- The part ties together the two jaw pivots of a bolt cutter. One lies on each face of the jaws, so 100,000 are needed a year.
- Datum: midway between the pivots, which are 7.9 mm bolts at x = ±14.5 mm.
- In one of the two positions the bolts have an 8.2 mm knurl of 38 HRC, which must bite and stop them turning. In the other they pass freely.
- Bolt heads of 12.5 mm, or washers of 12 mm, lie on the outer face.
- Tension: 6.4 kN in each part at the heaviest cut.
- It shuts in a 5.9 mm roller, which moves from the datum to 3.6 mm ahead of it.
- The work must come close to the pivots, so nothing may reach more than 12 mm ahead of them.
- Damp sheds, rain, little care.

This is a flat tension link, so strip steel does it: C45, pierced and blanked, with the holes reamed to 8 mm. It is then hardened, ground and plated against the damp. I keep it softer than the bolts, because their knurl has to cut into it.

A width of 22 mm reaches 11 mm ahead of the pivots, inside the limit, and covers the roller over its whole travel. Beside each hole 14 mm of width is left. At 4.5 mm thick that is 63 mm², and 6.4 kN gives 102 MPa.

The ends are arcs about the datum, 49.5 mm across. They leave 6.25 mm of steel beyond each hole, and the bolt heads sit wholly on the plate. The four corners are rounded by 1 mm. The plate is the same both ways round and either face up, so one part serves both positions and can't be fitted wrongly.

The model, in OpenSCAD:

```openscad
// Strap.

$fn = 96;

PIVOT_X = 14.5;
PIVOT_D = 8;
STRAP_L = 49.5;
STRAP_W = 22;
STRAP_T = 4.5;
STRAP_CORNER = 1;

eps = 0.01;

// Straight sides and round ends, with rounded corners where they meet
module strap_profile() {
    offset(r = STRAP_CORNER)
        intersection() {
            circle(d = STRAP_L - 2 * STRAP_CORNER, $fn = 192);
            square([STRAP_L, STRAP_W - 2 * STRAP_CORNER], center = true);
        }
}

difference() {
    linear_extrude(height = STRAP_T)
        strap_profile();

    for (x = [-PIVOT_X, PIVOT_X])
        translate([x, 0, -eps])
            cylinder(d = PIVOT_D, h = STRAP_T + 2 * eps);
}
```
